We need a tread for the drive wheels of an indoor tugger. The wheel's aluminium rim is 136 in diameter and 40 wide, with a raised rib 138 in diameter and 10 wide round its middle. The rolling diameter has to be 150, since gearing and ride height depend on it.

Each wheel carries 425 N and drives with up to 34 N m. It also scrubs sideways whenever the drive unit swivels, so the tread must not work its way off the rim. Floors are smooth concrete, sometimes damp, and black marks are not welcome. Hired-out units run full shifts. Two wheels on each vehicle make 400 a year.

Scrubbing and full shifts call for a tough tread, and marks on the floor rule out black rubber. I choose TPU, injection moulded straight onto the rim. The hub stands in the mould and the tread bonds to its primed surface.

The drive asks little of that bond: 34 N m is 500 N at the rim, over 136π x 40 = 17,100 mm², or 0.03 MPa. If the bond ever lets go, the rim's rib sits in a groove 1 mm deep in the tread and stops it walking sideways.

The tread is about 7 mm thick beside the rib and 6 over it. The mould parts round the middle of the running face, so each half has 1° of draft. The tyre is 150 at its middle and 149.3 toward the edges, a slight crown that costs nothing. The edges are rounded at R2, because a sharp edge would chip as the wheel scrubs.

CAD program (CadQuery, mm):

```python
"""Tyre."""

import math
import cadquery as cq

WHEEL_D = 150
WHEEL_W = 40
RIM_D = 136
RIB_D, RIB_Z = 138, (15, 25)  # round the rim, to key the tyre


def make_tyre():
    """Crowned by its draft, from the parting in the middle."""
    edge = WHEEL_D - WHEEL_W * math.sin(math.radians(1))
    tyre = (
        cq.Workplane("XZ")
        .polyline([
            (RIM_D / 2, 0),
            (edge / 2, 0),
            (WHEEL_D / 2, WHEEL_W / 2),
            (edge / 2, WHEEL_W),
            (RIM_D / 2, WHEEL_W),
        ])
        .close()
        .revolve(360, (0, 0, 0), (0, 1, 0))
        .faces("<Z or >Z")
        .edges(cq.selectors.RadiusNthSelector(-1))
        .fillet(2)
    )
    rib = (
        cq.Workplane("XY", origin=(0, 0, RIB_Z[0]))
        .circle(RIB_D / 2)
        .extrude(RIB_Z[1] - RIB_Z[0])
    )
    return tyre.cut(rib)


result = make_tyre()
```
